Four small upright shafts carry the propellers of a pocket quadcopter, so 400,000 a year are needed. Heights are from the belly. The shaft runs in two oiled sintered bushes with 1.5 mm bores, one from 2.1 to 4.1 mm and the other from 9.3 to 11.3 mm. A closed shoulder lies under the lower one.

Between them a plastic gear is pressed on from below. Its hub reaches from 4.15 to 8.95 mm, its bore is 1.58 mm, and it passes 1.3 mN m in hover and about 7.5 mN m when the rotor jams. The propeller's hub sits from 13 to 19.6 mm and grips a plain round end of 1.46 mm. Speed is up to 18,700 rpm, with the side loads of a rotor that hits things.

At 18,700 rpm the surface runs at about 1.4 m/s in the bushes, so it must be hard and smooth. I use 420 stainless, which hardens and resists damp. Pieces are cut from wire and pointed on a header, knurled, hardened, then ground.

The shaft is 16 mm long, from 2.4 to 18.4 mm. That keeps its foot 0.3 mm off the shoulder below and gives the propeller 5.4 mm of grip. The running diameter is 1.46 mm, for 0.04 mm of clearance in the bushes.

A smooth press fit in plastic could slip in a jam, so the gear's seat is a 4 mm knurl of 1.6 mm, left at the wire's size. Grinding takes down only the parts on each side of it. Gear and upper bush therefore slide freely over the ends, and there is no neck to start a crack when the propeller hits something. Both ends have 0.15 mm chamfers, which lead them into the bushes and the propeller.

The model, in FreeCAD:

```python
"""Rotor shaft, upright. z = 0 is its foot, 2.4 mm above the belly."""

import FreeCAD as App
import Part
from FreeCAD import Vector

SHAFT_D = 1.46
SHAFT_L = 16
SHAFT_END = 0.15
KNURL_D, KNURL = 1.6, (2.1, 6.1)  # the crown gear's seat, left at the size of the wire

r, seat = SHAFT_D / 2, KNURL_D / 2
points = [(0, 0), (r - SHAFT_END, 0), (r, SHAFT_END), (r, KNURL[0]), (seat, KNURL[0] + SHAFT_END), (seat, KNURL[1] - SHAFT_END), (r, KNURL[1]),
          (r, SHAFT_L - SHAFT_END), (r - SHAFT_END, SHAFT_L), (0, SHAFT_L), (0, 0)]
profile = Part.Face(Part.makePolygon([Vector(x, 0, z) for x, z in points]))
shaft = profile.revolve(Vector(0, 0, 0), Vector(0, 0, 1), 360)

result = shaft
Part.show(result)
```
